Design the block that tensions a wafer slide's belt and holds a dust filter; 120 a year, for a clean room. Its datum is the filter's axis on the deck: the filter's M5 stud screws up against a face 5 mm high, its hexagon is 9.2 mm across corners, it is changed from below and draws from a cowl in front, and a 6 mm suction pipe at -67 kPa at most ends 6.25 mm behind the axis, 14 mm up. An M3 x 20 cap screw, 13 mm right and 5.5 mm up, pushes forward with 54 N on a lug 20 mm in front, which adjusts 2 mm forward and 6 mm back; the deck has M3 threads 11 mm left, 6 mm in front and 5 mm behind, the cowl's roof rests 18 mm up with screws 7 mm in front, at 0 and 13 mm right, and the room ends 17 mm left, 20 mm right and, at the cowl's side wall, 12 mm in front.

One block can hold the jack screw, filter, pipe and cowl, because all four meet within about 20 mm. I mill it from 6061 bar, 33.5 x 21 x 18 mm, and anodise it; its top is the cowl's seat.

A recess 14 mm wide and 5 mm high opens through the front, so air from the cowl reaches the filter with 2.4 mm free beside the hexagon's corners. Above the M5 port a 4.2 mm hole meets a 3.3 mm passage from the pipe. The pipe's socket is 6.1 mm wide and 4 mm deep, which leaves 0.05 mm all round for retaining compound.

The jack screw runs in 8 mm of M3 thread. Behind it a 6.5 mm bore, 13 mm deep, takes the screw's head. Over the lug's whole travel the head moves from 2 mm in front of the axis to 9 mm behind it, and the bore reaches from 3 mm in front to 10 mm behind. The two fixing screws sit in deep counterbores, 6 mm above the deck, so a length of 12 mm gives them 6 mm of thread.

CAD program (build123d, mm):

```python
"""Jack block. Carries the jack screw, the idler's cowl, and the front filter on the end of the suction pipe. Origin: on the deck, on the filter's axis."""

from build123d import *

PITCH = {2: 0.4, 2.5: 0.45, 3: 0.5, 4: 0.7, 5: 0.8, 16: 1.5}
CLEAR = {2: 2.4, 2.5: 2.9, 3: 3.4, 4: 4.5}
M3_BORE_D = 6.5
M3_DEPTH = 7
PORT_DEPTH = 4.8
JACK_X = -24
JACK_Z = 5.5
JACK_BORE = 13
JACK_BLOCK_Y, JACK_SEAT_Z, JACK_HOLES = (41, 62), 6, [(-48, 46), (-48, 57)]
DRILLING_D = 4.2
MANIFOLD_X = (-52.5, -19)
MANIFOLD_H = 18
PASSAGE_D = 3.3
SUCTION_X = -37
SUCTION_Z = 14
PIPE_SOCKET = (6.1, 4)
FILTER_Y = (52, 230)
FILTER_Z = 5
RECESS_W = 14
IDLER_COWL_SCREWS = [(SUCTION_X, 45), (JACK_X, 45)]
UP = (0, 0, 0)
DOWN = (180, 0, 0)
REAR = (-90, 0, 0)
UNDER = (Align.CENTER, Align.CENTER, Align.MAX)


def spot(x, y, z, facing=UP):
    return Location((x, y, z), facing)


def slab(x, y, z, mode=Mode.ADD):
    """A box between the limits x, y and z."""
    with Locations((sum(x) / 2, sum(y) / 2, sum(z) / 2)):
        Box(abs(x[1] - x[0]), abs(y[1] - y[0]), abs(z[1] - z[0]), mode=mode)


def less(limits, origin):
    return tuple(v - origin for v in limits)


def around(places, origin, *z):
    """Places (x, y) on the deck as seen from a piece's origin, at the height z if one is given."""
    return [(x - origin[0], y - origin[1], *z) for x, y in places]


def bore(d, depth):
    """A flat-bottomed or through hole under each current location."""
    Cylinder(d / 2, depth, align=UNDER, mode=Mode.SUBTRACT)


def drilled(d, depth):
    """A blind hole with its drill point."""
    bore(d, depth)
    with Locations((0, 0, -depth)):
        Cone(0, d / 2, 0.3 * d, align=UNDER, mode=Mode.SUBTRACT)


def tapped(d, depth):
    """A blind thread, drilled three pitches deeper."""
    bore(d, depth)
    drilled(d - PITCH[d], depth + 3 * PITCH[d])


WELLS = [(SUCTION_X, y) for y in FILTER_Y]

front, rear = less(JACK_BLOCK_Y, FILTER_Y[0])
with BuildPart() as block:
    slab(less(MANIFOLD_X, SUCTION_X), (front, rear), (0, MANIFOLD_H))
    with BuildSketch():  # the filter's recess opens into the cowl
        SlotCenterPoint((0, front), (0, 0), RECESS_W)
    extrude(amount=FILTER_Z, mode=Mode.SUBTRACT)
    with Locations(spot(0, 0, FILTER_Z, DOWN)):  # M5 port
        bore(5, PORT_DEPTH)
        drilled(DRILLING_D, SUCTION_Z - FILTER_Z)
    with Locations(spot(0, rear, SUCTION_Z, REAR)):
        bore(*PIPE_SOCKET)
        drilled(PASSAGE_D, rear)
    with Locations(around(JACK_HOLES, WELLS[0], MANIFOLD_H)):
        CounterBoreHole(CLEAR[3] / 2, M3_BORE_D / 2, MANIFOLD_H - JACK_SEAT_Z)
    with Locations(around(IDLER_COWL_SCREWS, WELLS[0], MANIFOLD_H)):
        tapped(3, M3_DEPTH)
    with Locations(spot(JACK_X - SUCTION_X, rear, JACK_Z, REAR)):
        bore(M3_BORE_D, JACK_BORE)
        bore(3, rear - front)

result = block.part
```
